- Job: lower half of the duct that carries dust from a docked robot vacuum to the riser of a bag dock.
- Datum: centre of the dock's footprint on the floor; x right, y rearward, z up.
- Upper half: meets it at z 37.4, with a welding tongue 1.5 deep and 1 wide.
- Mouth: opens forward at y −78, 86 × 37, centred on z 37.4. A soft sleeve is pushed in as far as y −73, and must go no further.
- Riser: 30 mm bore, rising at (−93.5, 10).
- In the way: a motor can 121.4 across at (28, 22).
- Fixing posts: tops at z 35.4, at (−59, −47) and (49.5, −62).
- Long objects lodge under the riser. A 30 mm rubber plug, seated at z 5.2, gives access from below.
- Suction: 20 kPa if blocked.
- 150,000 a year.

The duct must get from a wide, low mouth to a round riser without touching the motor can. It narrows behind the mouth to a knee at (−8, −56), then runs straight to the riser. It passes the can with at least 3.8 mm to spare. At the knee the whole channel is still 34 × 37 mm, more than the riser's bore, so it does not throttle the air.

I injection mould it in ABS as an open half shell with 2 mm walls, which welds well to an upper half. A step round the inner rim takes the welding tongue.

The floor is widest at the mouth. Taken as a clear 86 mm span, 20 kPa gives 0.5 × 0.02 × 86² / 2² = 18 MPa, which ABS can bear.

Two upright ribs at y −73 stop the sleeve. Under the riser a 34 mm collar leads down to the plug. Two flat ears, 2 mm thick, rest on the posts and take screws.

The part in CadQuery (millimetres):

```python
"""Duct bottom. Its z counts from the joint with the upper half, 37.4 above the floor; x and y are the dock's."""

from math import acos, atan2, cos, degrees, hypot, radians, sin
import cadquery as cq

WALL = 2.0
DRAFT = 0.6
CORNER_R = WALL / 2  # inside corners between walls
CLEAR = 3.2
FRONT_Y = -81.0
MOUTH_W, MOUTH_H, MOUTH_Z = 86.0, 37.0, 37.4
SEAL_DEPTH = 8.0
RISER = (-93.5, 10.0)
CLEAN_OUT_D = 30.0
CLEAN_OUT_Z = 5.2
DUCT_KNEE, DUCT_SCREWS = (-8.0, -56.0), [(-59, -47), (49.5, -62)]


def polar(r, angle, centre=(0, 0)):
    return (centre[0] + r * cos(radians(angle)), centre[1] + r * sin(radians(angle)))


def both(*points):
    """The points and their mirror images across x = 0."""
    return [(side * x, y) for x, y in points for side in (1, -1)]


def belt(*circles):
    """What a taut belt encloses that runs anticlockwise round circles (x, y, r)."""
    pairs = list(zip(circles, circles[1:] + circles[:1]))
    normals = [degrees(atan2(b[1] - a[1], b[0] - a[0]) - acos((a[2] - b[2]) / hypot(b[0] - a[0], b[1] - a[1]))) for a, b in pairs]
    outline = cq.Workplane("XY").moveTo(*polar(circles[0][2], normals[-1], circles[0]))
    for k, (a, b) in enumerate(pairs):
        middle = normals[k - 1] + (normals[k] - normals[k - 1]) % 360 / 2
        outline = outline.threePointArc(polar(a[2], middle, a), polar(a[2], normals[k], a))
        outline = outline.lineTo(*polar(b[2], normals[k], b))
    return outline.close().val()


DUCT_MOUTH_Y = FRONT_Y + 3
SEAL_STOPS = both((MOUTH_W / 2 - 1.4, FRONT_Y + SEAL_DEPTH + 1))


def duct_half(inset):
    """Plan of the low duct, from the mouth to the foot of the riser."""
    half, corner, shoulder_y = MOUTH_W / 2 + WALL, 6, -62
    mouth_y = DUCT_MOUTH_Y - (6 if inset else 0)
    funnel = belt((corner - half, shoulder_y, corner - inset), (half - corner, shoulder_y, corner - inset), (*DUCT_KNEE, 19 - inset))
    return (
        cq.Sketch()
        .push([(0, (mouth_y + shoulder_y) / 2)])
        .rect(2 * (half - inset), shoulder_y - mouth_y)
        .reset()
        .face(funnel)
        .clean()
        .face(belt((*DUCT_KNEE, 19 - inset), (*RISER, 20 - inset)))
        .clean()
    )


# the drafted shapes that narrow downwards are drawn upwards and mirrored
shell = cq.Workplane("XY").placeSketch(duct_half(0)).extrude(MOUTH_H / 2 + WALL, taper=DRAFT).mirror("XY")
screw_pads = cq.Workplane("XY").pushPoints(DUCT_SCREWS).circle(13 / 2).extrude(-WALL)
channel = (
    cq.Workplane("XY")
    .placeSketch(duct_half(WALL))
    .extrude(MOUTH_H / 2, taper=DRAFT)
    .faces(">Z")
    .edges()
    .fillet(CORNER_R)
    .mirror("XY")
)
joint = cq.Workplane("XY").placeSketch(duct_half(0.95)).extrude(-1.6)
seal_stops = (
    cq.Workplane("XY", origin=(0, 0, -MOUTH_H / 2 - 0.5))
    .pushPoints(SEAL_STOPS)
    .rect(5, 2)
    .extrude(MOUTH_H / 2 + 0.5 - WALL, taper=DRAFT)
)
screw_holes = cq.Workplane("XY").pushPoints(DUCT_SCREWS).circle(CLEAR / 2).extrude(-WALL)

# clean-out under the riser, where long things lodge
clean_out = (
    cq.Workplane("XY", origin=(*RISER, MOUTH_H / 2 + 1))
    .circle(CLEAN_OUT_D / 2 + WALL)
    .extrude(MOUTH_Z - CLEAN_OUT_Z - MOUTH_H / 2 - 1, taper=DRAFT)
    .mirror("XY")
)
clean_out_bore = (
    cq.Workplane("XY", origin=(*RISER, CLEAN_OUT_Z - MOUTH_Z))
    .circle(CLEAN_OUT_D / 2)
    .extrude(MOUTH_Z - CLEAN_OUT_Z - MOUTH_H / 2, taper=DRAFT)
)

result = (
    shell.union(screw_pads)
    .cut(channel)
    .cut(joint)
    .union(seal_stops)
    .cut(screw_holes)
    .union(clean_out)
    .cut(clean_out_bore)
)
```
